- Carries four motors, a flight board and a battery holder inside a ball cage; hides the motor leads.
- Datum: ball's centre, z up, +y front, azimuths from +x; mm.
- Motors: radius 54.9, azimuths 45° + 90°k, seat z -15.6; base Ø13, tube Ø5.2, M2 screws 4.5 either side tangentially.
- Propellers: drums Ø19.8 on the motors' axes, turning from z -12.4 up.
- Cage: five gaps at 90° + 72°k, z -15.8 to -13.6, 16.6 wide, in pads that begin at radius 88.2, out to radius 96.4; Ø3.4 bosses at radius 92.2.
- Board: 40.4 square, underside z -17.4; grommets bored 3.2 at radius 18 on the axes.
- Cover from z -13.6 up, its Ø3.8 screw columns from z -17.6; holder from z -21.4 down; 1.6 screws at (±18.6, ±7.5).
- Floor openings: Ø3 button (17.6, 14), 4.2 x 7.6 socket (-13.1, 0), Ø2.2 pegs (±4.5, 15.4).
- Rear lens: 3.2 x 1.2, x -15.4, top z -18.7.
- Falls: 1.5 m, 164 g craft, 0 to 45 °C.
- 30,000 yearly.

A fall brings 0.164 x 9.81 x 1.5 = 2.4 J, and a hit on a cage boss goes straight into this part. I mould it in unfilled, impact-grade PA6 and have it conditioned before assembly, since dry nylon is more brittle; it then bends where a glass-filled grade would crack. A hard hit there may leave a set.

The body is a 44 mm tub with 1.1 mm walls, open at z -13.6, where the mould parts. Hollow arms 6.4 mm wide lead the wires to the motor cups.

Five struts reach the cage. Three start at the tub; the rear two start at the motor cups, only 9° away. A hoop 1.6 mm thick at radius 55 ties them together. The struts are channels, open below, with their thickest legs at the hoop.

Each strut ends in a T, 16 mm wide and 2.2 mm thick. Its 3.6 x 5.0 mm radial slot gives the boss 0.8 mm each way for shrinkage and swelling, while the five together centre the frame. The tub's floor meets its walls in a 0.6 mm radius, since nylon is notch-sensitive.

The part in CadQuery (millimetres):

```python
"""Frame."""

import math
import cadquery as cq

DRAFT = 1
WALL = 1.1
INSIDE_R = 0.6  # in the frame's corners
SECTORS = 5
SECTOR = 360 / SECTORS
PAD_IN = 88.2
PAD_HOLE_R = 92.2
PAD_BOSS_D = 3.4
PILOT_D = 1.3
CLEAR_D = 1.9
DECK_Z = -13.6  # top of struts, hoop and tub
BELLY_Z = -21.4
FLOOR_Z = BELLY_Z + WALL
BODY_W, BODY_CORNER = 44, 2
ROTOR_R = 54.9
ROTOR_AZ = [45, 135, 225, 315]
ARM_W, ARM_END = 6.4, 47.9
POD_D, POD_BORE, POD_TOP_Z, POD_BOTTOM_Z = 17, 14.8, -13, -18.4
MOTOR_Z, POD_FLOOR = -15.6, 1
POD_RECESS_D = 13.8  # hides the motor screws
LEAD_GAP = 3.6
CHANNEL_END = ROTOR_R - 9.2
HOOP_R, HOOP_T = 55, 1.6
STRUT_AZ = 90
HEAD_SLOT_W, HEAD_FLOAT = PAD_BOSS_D + 0.2, 0.8  # five radial slots centre the frame on the cage's bosses, however the two shrink and the nylon swells
STRUT_ROWS = [(20, 4.3, 4.8, 1.9), (HOOP_R, 5.7, 4.8, 2.1), (PAD_IN - HEAD_FLOAT, 7.2, 3, 5.2)]  # (radius, width, depth, width of the channel)
STRUT_WEB = 1.2  # over the channel, which is open below and leaves the thickest legs at the hoop, where a fall bends the strut most
STRUT_BLEND = 2.2  # into the body and into the T
HEAD_W = 16
HEAD_END = 95.6
HEAD_T = 2.2
HEAD_SLOT_L = PAD_BOSS_D + 2 * HEAD_FLOAT
COVER_SCREWS = [(x, y) for x in (-18.6, 18.6) for y in (-7.5, 7.5)]
COLUMN_D, COLUMN_Z = 3.8, -17.6
SPIGOT_D, SPIGOT_H = 3.5, 0.8
POST_D, POST_RIB, SLEEVE_D = 4.4, 0.8, 3.2
VENT_L, VENT_W, VENT_X, VENT_Y = 7, 1.6, 16.5, 14.6  # cooling slots in the tub's floor, in line with the battery holder's own
VENTS = [(-VENT_X, VENT_Y), (-VENT_X, -VENT_Y), (VENT_X, -VENT_Y)]  # the button takes the fourth corner
ARM_VENT_L, ARM_VENT_R = 10, 37  # and under each arm, where the rotor's wash draws air through
BOARD_T = 1.2
BOARD_Z = -17.4
BOARD_TOP_Z = BOARD_Z + BOARD_T
BOARD_HOLE_R = 18  # the usual 25.5 mm square pattern, set diagonally
GROMMET_LIP = 0.9
GROMMET_SQUEEZE = 0.2
SLEEVE_TOP_Z = BOARD_TOP_Z + GROMMET_LIP - GROMMET_SQUEEZE
SWITCH_AT = (17.6, 14)
LAMP_AT = (-15.4, -18.7)
INLET_AT = (-13.1, 0)
INLET_L = 4.2
INLET_W = 7.6
INLET_PLAY = 0.5
HOLDER_Z = -29.3
PLAY = 0.2
BUTTON_STEM = 3
LENS_W = 3.2
LENS_H = 1.2
LENS_TOP_Z = -18.7
LENS_PLAY = 0.1
PLUG_Y = 15.4
PLUG_PEGS = [(-4.5, 0), (4.5, 0)]
PLUG_PEG_D = 2.2
BASE_PCD = 9
MOTOR_SCREW_D = 2
TUBE_D = 5.2


def tan(degrees):
    return math.tan(math.radians(degrees))


def level(z):
    return cq.Workplane("XY", origin=(0, 0, z))


def turned(part, azimuth):
    return part.rotate((0, 0, 0), (0, 0, 1), azimuth)


def drafted(outline, depth):
    """A solid from an outline downwards, narrowing with the draft."""
    top = outline.val()
    foot = top.offset2D(-depth * tan(DRAFT), "intersection")[0]
    return cq.Workplane(obj=cq.Solid.makeLoft([top, foot.translate(cq.Vector(0, 0, -depth))]))


def strut(rows):
    """A bar along +x through rows, with the T that the pads clamp, and the channel under it."""
    sections = []
    for x, width, depth, _ in rows:
        top, foot = width / 2, width / 2 - depth * tan(DRAFT)
        points = [(x, -foot, DECK_Z - depth), (x, foot, DECK_Z - depth), (x, top, DECK_Z), (x, -top, DECK_Z)]
        sections.append(cq.Wire.makePolygon([cq.Vector(*p) for p in points], close=True))
    bar = cq.Workplane(obj=cq.Solid.makeLoft(sections, True))

    shoulder, neck = PAD_IN + 0.3, rows[-1][1] - 0.3
    start = shoulder - STRUT_BLEND - 0.5
    head = (
        level(DECK_Z)
        .polyline([
            (start, -neck / 2), (shoulder, -neck / 2), (shoulder, -HEAD_W / 2), (HEAD_END, -HEAD_W / 2),
            (HEAD_END, HEAD_W / 2), (shoulder, HEAD_W / 2), (shoulder, neck / 2), (start, neck / 2),
        ])
        .close()
        .extrude(-HEAD_T)
    )
    head = head.edges("|Z").filter(lambda e: abs(e.Center().y) > neck).fillet(1)
    head = (
        head.edges("|Z")
        .filter(lambda e: abs(e.Center().x - shoulder) < 0.1 and abs(e.Center().y) < neck / 2 + 0.1)
        .fillet(STRUT_BLEND)
    )
    head = head.cut(level(DECK_Z).center(PAD_HOLE_R, 0).slot2D(HEAD_SLOT_L, HEAD_SLOT_W).extrude(-HEAD_T))
    rim = cq.selectors.BoxSelector(
        (PAD_HOLE_R - HEAD_SLOT_L / 2, -HEAD_SLOT_W, DECK_Z - 0.1),
        (PAD_HOLE_R + HEAD_SLOT_L / 2, HEAD_SLOT_W, DECK_Z + 0.1),
    )
    head = head.faces(">Z").edges(rim).chamfer(0.3)

    sections = []
    roof = DECK_Z - STRUT_WEB
    for k, (x, _, depth, gap) in enumerate(rows):
        x += STRUT_WEB * ((k == 0) - (k == len(rows) - 1))
        top, foot = gap / 2, gap / 2 + depth * tan(DRAFT)
        points = [(x, -foot, roof - depth), (x, foot, roof - depth), (x, top, roof), (x, -top, roof)]
        section = cq.Wire.makePolygon([cq.Vector(*p) for p in points], close=True)
        sections.append(section.fillet2D(INSIDE_R, [v for v in section.Vertices() if v.Z > roof - 0.1]))
    channel = cq.Workplane(obj=cq.Solid.makeLoft(sections, True))
    return bar.union(head), channel


def strut_roots():
    """The blends between the tub and the three struts that reach it."""
    _, width, *_ = STRUT_ROWS[0]
    reach = BODY_W / 2 + 3 * STRUT_BLEND
    plan = level(DECK_Z).rect(BODY_W - 0.1, BODY_W - 0.1).extrude(-1)
    bar = level(DECK_Z).center(reach / 2, 0).rect(reach, width).extrude(-1)
    for k in (-1, 0, 1):
        plan = plan.union(turned(bar, STRUT_AZ + k * SECTOR))
    plan = (
        plan.edges("|Z")
        .filter(lambda e: math.hypot(e.Center().x, e.Center().y) < BODY_W / 2 + 2 * STRUT_BLEND)
        .fillet(STRUT_BLEND)
        .intersect(level(DECK_Z).circle(BODY_W / 2 + 2.5 * STRUT_BLEND).extrude(-1))
    )
    return drafted(plan.faces(">Z").wires(), DECK_Z - POD_BOTTOM_Z)


def pod():
    """The cup that a motor is screwed into, and the room in it."""
    slope = tan(DRAFT)
    cup = (
        cq.Workplane("XZ")
        .polyline([
            (0, POD_BOTTOM_Z),
            (POD_D / 2 - (DECK_Z - POD_BOTTOM_Z) * slope, POD_BOTTOM_Z),
            (POD_D / 2, DECK_Z),
            (POD_D / 2 - 0.02, POD_TOP_Z),
            (0, POD_TOP_Z),
        ])
        .close()
        .revolve(360, (0, 0, 0), (0, 1, 0))
    )
    depth = POD_TOP_Z - MOTOR_Z
    bore = cq.Solid.makeCone(POD_BORE / 2 - depth * slope, POD_BORE / 2, depth, cq.Vector(0, 0, MOTOR_Z))
    room = cq.Workplane(obj=bore).faces("<Z").edges().fillet(INSIDE_R)
    # way for the leads
    room = room.union(drafted(level(POD_TOP_Z).center(-POD_D / 2, 0).rect(5, LEAD_GAP), depth))
    room = room.union(
        level(POD_BOTTOM_Z - 3)
        .circle(POD_RECESS_D / 2)
        .extrude(MOTOR_Z - POD_FLOOR - POD_BOTTOM_Z + 3, taper=DRAFT)
    )
    room = room.union(level(MOTOR_Z).circle(TUBE_D / 2 + 0.05).extrude(1.5 * WALL, both=True))
    room = room.union(
        cq.Workplane(obj=cq.Solid.makeCone(TUBE_D / 2 + 0.05, TUBE_D / 2 + 0.35, 0.3, cq.Vector(0, 0, MOTOR_Z - 0.3)))
    )
    room = room.union(
        level(MOTOR_Z)
        .pushPoints([(0, -BASE_PCD / 2), (0, BASE_PCD / 2)])
        .circle(MOTOR_SCREW_D / 2 + 0.1)
        .extrude(1.5 * WALL, both=True)
    )
    return cup, room


def tub_room():
    """The room in the tub, and the channels for the motor leads."""
    plan = level(DECK_Z).rect(BODY_W - 2 * WALL, BODY_W - 2 * WALL).extrude(-1)
    channel = level(DECK_Z).rect(2 * CHANNEL_END, ARM_W - 2 * WALL).extrude(-1)
    for azimuth in ROTOR_AZ[:2]:
        plan = plan.union(turned(channel, azimuth))
    plan = plan.edges("|Z").fillet(INSIDE_R + 0.3)
    room = drafted(plan.faces(">Z").wires(), DECK_Z - FLOOR_Z)
    return room.faces("<Z").edges().fillet(INSIDE_R)


def pillar(d, top):
    """A post on the tub's floor, with a round foot."""
    r, foot = d / 2, d / 2 + INSIDE_R + 0.1
    return (
        cq.Workplane("XZ")
        .moveTo(0, FLOOR_Z - WALL / 2)
        .lineTo(foot, FLOOR_Z - WALL / 2)
        .lineTo(foot, FLOOR_Z)
        .lineTo(r + INSIDE_R, FLOOR_Z)
        .tangentArcPoint((r, FLOOR_Z + INSIDE_R), relative=False)
        .lineTo(r, top)
        .lineTo(0, top)
        .close()
        .revolve(360, (0, 0, 0), (0, 1, 0))
    )


def make_frame():
    cup, cup_room = pod()
    column, post = pillar(COLUMN_D, COLUMN_Z), pillar(POST_D, BOARD_Z - GROMMET_LIP)
    long_strut, long_channel = strut(STRUT_ROWS)
    short_strut, short_channel = strut([(HOOP_R - 0.5, *STRUT_ROWS[1][1:]), STRUT_ROWS[2]])
    lean = (DECK_Z - POD_BOTTOM_Z) * tan(DRAFT)

    frame = strut_roots()
    for k in (-1, 0, 1):
        azimuth = STRUT_AZ + k * SECTOR
        frame = frame.union(turned(long_strut, azimuth)).cut(turned(long_channel, azimuth))
    for k in (2, 3):  # the rear pair starts at the pods
        azimuth = STRUT_AZ + k * SECTOR
        frame = frame.union(turned(short_strut, azimuth)).cut(turned(short_channel, azimuth))

    # tub
    plan = level(DECK_Z).rect(BODY_W, BODY_W).extrude(-1).edges("|Z").fillet(BODY_CORNER)
    frame = frame.union(drafted(plan.faces(">Z").wires(), DECK_Z - BELLY_Z))

    # arms
    arm = drafted(level(DECK_Z).rect(2 * ARM_END, ARM_W), DECK_Z - BELLY_Z)
    for azimuth in ROTOR_AZ[:2]:
        frame = frame.union(turned(arm, azimuth))

    # hoop
    inner, outer = HOOP_R - HOOP_T / 2, HOOP_R + HOOP_T / 2
    frame = frame.union(
        cq.Workplane("XZ")
        .polyline([(inner + lean, POD_BOTTOM_Z), (outer - lean, POD_BOTTOM_Z), (outer, DECK_Z), (inner, DECK_Z)])
        .close()
        .revolve(360, (0, 0, 0), (0, 1, 0))
    )

    for azimuth in ROTOR_AZ:
        frame = frame.union(turned(cup.translate((ROTOR_R, 0, 0)), azimuth))
    for azimuth in ROTOR_AZ:
        frame = frame.cut(turned(cup_room.translate((ROTOR_R, 0, 0)), azimuth))
    frame = frame.cut(tub_room())

    # columns for the cover's screws, tied to the walls
    for x, y in COVER_SCREWS:
        frame = frame.union(column.translate((x, y, 0)))
    frame = frame.union(
        level(FLOOR_Z)
        .pushPoints([(math.copysign(BODY_W / 2 - 1.6, x), y) for x, y in COVER_SCREWS])
        .rect(1.8, COLUMN_D - 1.2)
        .extrude(COLUMN_Z - FLOOR_Z)
    )

    # spigots that locate the holder, and the sprue's pad
    frame = frame.union(
        level(BELLY_Z).pushPoints([*COVER_SCREWS, (0, 0)]).circle(SPIGOT_D / 2).extrude(-SPIGOT_H)
    )

    # posts for the board, tied to the walls
    for azimuth in (0, 90, 180, 270):
        frame = frame.union(turned(post.translate((BOARD_HOLE_R, 0, 0)), azimuth))
    rib = BODY_W / 2 - BOARD_HOLE_R - WALL / 2
    frame = frame.union(
        level(FLOOR_Z)
        .polarArray(BOARD_HOLE_R + rib / 2, 0, 360, 4)
        .rect(rib, POST_RIB)
        .extrude(BOARD_Z - GROMMET_LIP - FLOOR_Z)
    )

    # sleeves through the grommets, on which the screws seat
    frame = frame.union(
        level(BOARD_Z - GROMMET_LIP)
        .polarArray(BOARD_HOLE_R, 0, 360, 4)
        .circle(SLEEVE_D / 2)
        .extrude(SLEEVE_TOP_Z - BOARD_Z + GROMMET_LIP)
    )

    # holes in the floor
    frame = frame.cut(
        level(DECK_Z)
        .pushPoints(COVER_SCREWS)
        .circle(CLEAR_D / 2)
        .polarArray(BOARD_HOLE_R, 0, 360, 4)
        .circle(PILOT_D / 2)
        .pushPoints([(x, PLUG_Y + y) for x, y in PLUG_PEGS])
        .circle(PLUG_PEG_D / 2 + PLAY)
        .pushPoints([SWITCH_AT])
        .circle(BUTTON_STEM / 2 + PLAY)
        .pushPoints(VENTS)
        .slot2D(VENT_L, VENT_W, 90)
        .polarArray(ARM_VENT_R, ROTOR_AZ[0], 360, 4)
        .slot2D(ARM_VENT_L, VENT_W)
        .extrude(HOLDER_Z - DECK_Z)
    )
    frame = frame.cut(
        level(DECK_Z)
        .center(*INLET_AT)
        .rect(INLET_L + 2 * INLET_PLAY, INLET_W + 2 * INLET_PLAY)
        .extrude(HOLDER_Z - DECK_Z)
        .edges("|Z")
        .fillet(INLET_PLAY)
    )

    # window for the rear lens
    frame = frame.cut(
        cq.Workplane("XY")
        .box(LENS_W + 2 * LENS_PLAY, 3 * WALL, LENS_H + 2 * LENS_PLAY, centered=(True, True, False))
        .translate((LAMP_AT[0], -BODY_W / 2, LENS_TOP_Z - LENS_H - LENS_PLAY))
    )
    return frame


result = make_frame()
```
